Operators shorten an air cylinder's stroke by screwing this sleeve along its rear rod. Datum: the sleeve's front face; rearward is positive.

- In front sits a soft pad. Its spigot is 17.2 mm wide and 3 mm long, with an 18 mm barb starting 1.7 mm behind the datum. The pad must snap in.
- At the shortest stroke, the rod's full M10 x 1.25 thread begins at 50.7 mm. In front of it is an 8.3 mm relief, which starts at 48.7 mm; a short ramp leads to it from the plain 9.98 mm rod. At least 10 mm of thread must engage.
- At the longest stroke the rod's tip is at 70.8 mm, and a 6 mm lock nut must still fit on it.
- The nut is tightened to 10 N m while a spanner holds the sleeve.
- Blows reach about 1.5 kN.
- Mass: 50 g at most. The surface is wiped with damp cloths.
- 10,000 a year.

The length has little freedom. Thread starting at 50.7 mm plus 10 mm of engagement calls for about 61 mm, and the lock nut allows no more than 64.8 mm. I make it 61 mm.

Only the last 12 mm is tapped. The first 49 mm is bored 10.5 mm to pass over the plain rod. At 21 mm outside, the volume is 15.3 cm³: 41 g in aluminium but 120 g in steel, so it is 6061-T6. It is turned from bar and anodised against damp.

The front recess is 17 mm wide, with an 18.3 mm groove behind a 1.5 mm lip for the pad's barb. The wall outside the groove is 1.35 mm thick; 1.5 kN on its 83 mm² gives 18 MPa. Flats 19 mm apart are milled over the last 8.5 mm, next to the lock nut, so both spanners work side by side.

The part in OpenSCAD (millimetres):

```openscad
// Stop sleeve. Origin on the face behind the pad. Only the outer end is threaded; the rest passes over the plain rod.

$fn = 96;
eps = 0.01;

rod_d = 10;
edge = 0.5;     // chamfer on outer edges
lead_in = 0.3;  // chamfer on fits
sleeve_d = 21;
sleeve_l = 61;
sleeve_af = 19;
sleeve_flat_l = 8.5;
sleeve_bore = 10.5;
sleeve_thread_l = 12;
recess_d = 17;  // takes the pad's spigot
recess_l = 3.5;
recess_groove_d = 18.3;
recess_groove_w = 2;

// Height of a drill's point from diameter d down to diameter d_end
function drill_point(d, d_end = 0) = (d - d_end) / 2 / tan(118 / 2);

// Half section of the sleeve: (radius, z)
module half_section() {
    bore_end = sleeve_l - sleeve_thread_l;
    polygon([
        // Outside
        [sleeve_d / 2 - edge, 0],
        [sleeve_d / 2, edge],
        [sleeve_d / 2, sleeve_l - edge],
        [sleeve_d / 2 - edge, sleeve_l],
        // Threaded end
        [rod_d / 2 + lead_in, sleeve_l],
        [rod_d / 2, sleeve_l - lead_in],
        [rod_d / 2, bore_end + drill_point(sleeve_bore, rod_d)],
        // Plain bore
        [sleeve_bore / 2, bore_end],
        [sleeve_bore / 2, recess_l + lead_in],
        [sleeve_bore / 2 + lead_in, recess_l],
        // Recess and its groove
        [recess_groove_d / 2, recess_l],
        [recess_groove_d / 2, recess_l - recess_groove_w],
        [recess_d / 2, recess_l - recess_groove_w],
        [recess_d / 2, lead_in],
        [recess_d / 2 + lead_in, 0]
    ]);
}

module sleeve() {
    difference() {
        rotate_extrude() half_section();
        // Spanner flats
        for (side = [-1, 1])
            translate([side * (sleeve_af + sleeve_d) / 2, 0, sleeve_l - sleeve_flat_l])
                linear_extrude(sleeve_flat_l + eps)
                    square(sleeve_d, center = true);
    }
}

sleeve();
```
